This piece closes the front of a small gripper's hinge and steadies the free end of its axle.

- Datum: mid-plane of the jaws, z toward the front face, on the hinge axis.
- Housing: recess 16.4 mm across, floor at z = 4.4, front face at z = 5. Below the floor a 9.5 mm H7 bore with a 0.3 mm chamfer runs down to the jaw slot at z = 2.075. The housing holds the disc.
- Axle: 6.94 mm across, its top at z = 3.0 with a 0.3 mm lead-in, and a 5 mm hole that must stay open to the front.
- Jaws: they swing just below z = 2 and must not rub on the disc.
- Load: part of the side force from the nearer jaw, which is 44 N in gripping and about 290 N when a 50 N knock on the tip forces the open jaw against its stop. To change the seals, the axle is driven out from behind and pushes the disc out.
- Room above the front face: 1 mm.
- Needed: 1,500 a year.

The recess allows only a thin flange, so the holding length has to come from the bore below it. The disc is a 16.3 mm flange, 0.7 mm thick, on a 9.55 mm spigot that presses into the 9.5 mm bore with 0.05 mm of interference. The flange seats on the recess floor and stands 0.1 mm proud.

The spigot stops at z = 2.175, 0.1 mm behind the slot's wall, so the jaws rub on the housing and never on the disc.

Inside, a 7 mm seat takes the axle's end with 0.06 mm of play before anodising. The press fit narrows the seat by about 0.03 mm, so little of this play is left. Between the lead-ins the axle bears on 0.375 mm of the seat's length. Even if the disc took the whole knock, that is 290 N / (7 mm × 0.375 mm) = 110 MPa, against a yield strength of about 500 MPa. Above the seat the hole narrows to 5 mm for the last 2 mm; on this ledge the axle pushes the disc out. The seat's lead-in is only 0.15 mm, as the seat is short and the spigot already guides the disc.

It is turned from 7075-T6 bar. Spigot, seat and hole come from one chucking, which keeps them concentric; the show face follows in a second.

CAD program (OpenSCAD, mm):

```openscad
// Disc.

$fn = 96;

THICK = 10;
LEAD = 0.3;                 // lead-in of bores and spigots
LEAD_ANGLE = 30;            // its slope where a press fit enters
SLOT = 4.15;                // leaves the jaws 0.1 of side play once both are anodised
RECESS_DEPTH = 0.6;
SPIGOT_D = 9.5;             // seat of the disc
HOLE_D = 5;
PIVOT_D = 7;
DISC_PRESS = 0.05;          // interference of the turned spigot in its H7 seat
END_PLAY = 0.1;             // under the disc's spigot and over the axle
DISC_D = 16.3;
DISC_PROUD = 0.1;
DISC_HOLE_L = 2;            // the disc's share of the central hole
SEAT_LEAD = 0.15;           // short, as the spigot already guides the disc when the axle enters

TAPER = LEAD * tan(LEAD_ANGLE);
DISC_TOP = THICK / 2 + DISC_PROUD;
FLANGE_Z = THICK / 2 - RECESS_DEPTH;
SPIGOT_Z = SLOT / 2 + END_PLAY;
SEAT_Z = DISC_TOP - DISC_HOLE_L;

spigot = (SPIGOT_D + DISC_PRESS) / 2;
seat = PIVOT_D / 2;

module disc() {
    rotate_extrude()
        polygon([
            // Spigot for the front cheek
            [seat + SEAT_LEAD, SPIGOT_Z],
            [spigot - TAPER, SPIGOT_Z],
            [spigot, SPIGOT_Z + LEAD],
            [spigot, FLANGE_Z],
            // Flange, chamfered at the rim and at the central hole
            [DISC_D / 2, FLANGE_Z],
            [DISC_D / 2, DISC_TOP - LEAD],
            [DISC_D / 2 - LEAD, DISC_TOP],
            [HOLE_D / 2 + LEAD, DISC_TOP],
            [HOLE_D / 2, DISC_TOP - LEAD],
            // Seat for the axle's upper end
            [HOLE_D / 2, SEAT_Z],
            [seat, SEAT_Z],
            [seat, SPIGOT_Z + SEAT_LEAD]
        ]);
}

disc();
```
